- Keeps a turning wheel on its fixed stub axle, under water.
- Datum: end face of the axle, on its centre line; outward is positive.
- Axle end: a 9 mm boss with a 4 mm pilot hole. A fixed bushing around it, about 26 mm across, ends at the same face.
- Wheel, of acetal: its hub face lies at -0.2 mm and its bore there is about 27 mm across. Holes in the wheel's web begin 27 mm from the centre.
- A cover stands at 8.4 mm. A 5 mm screw with a head 9.5 mm across and 4.2 mm high must fit below it.
- The wheel turns at 32 rpm and may push outward with 37 N, half the machine's weight, when it is dragged sideways on dry ground.
- Sand, chlorinated or salted water, no grease.
- 80,000 a year.

A wheel rubs on this disc whenever it is pushed outward, so the disc is acetal, which slides well in water. The wheel is acetal too, and acetal wears faster on itself than on most other plastics. The load is light, though: 37 N on about 340 mm² of overlap is 0.11 MPa, at 0.05 m/s, and the full push comes only on dry ground. Wear in sandy water is still to be tested; if it is too fast, the disc is to be moulded in PBT. It is a plain injection moulding that lies wholly in one mould half.

- At 34 mm across it overlaps the hub by about 3.5 mm all round. It stays well inside the holes of the web.
- The screw clamps it against the axle and the bushing, not against the wheel. The wheel keeps its 0.2 mm gap.
- At 2.4 mm thick, it puts the top of the screw's head at 6.6 mm, 1.8 mm below the cover.
- The 5.5 mm bore clears the screw.
- The outer edge is bevelled on the cover's side. The face toward the wheel stays flat.

CAD program (CadQuery, mm):

```python
"""Wheel disc. It lies about z, which points outward; the end face of the axle, the brief's datum, is at z = 197.2."""

import cadquery as cq

CLEAR = {3: 3.4, 4: 4.5, 5: 5.5}
AXLE_END = 197.2

# half section (radius, z), revolved about z
result = (
    cq.Workplane("XZ")
    .polyline([
        (CLEAR[5] / 2, AXLE_END),
        (17, AXLE_END),
        (17, AXLE_END + 1.6),
        (15.5, AXLE_END + 2.4),
        (CLEAR[5] / 2, AXLE_END + 2.4),
    ])
    .close()
    .revolve(360, (0, 0, 0), (0, 1, 0))
)
```
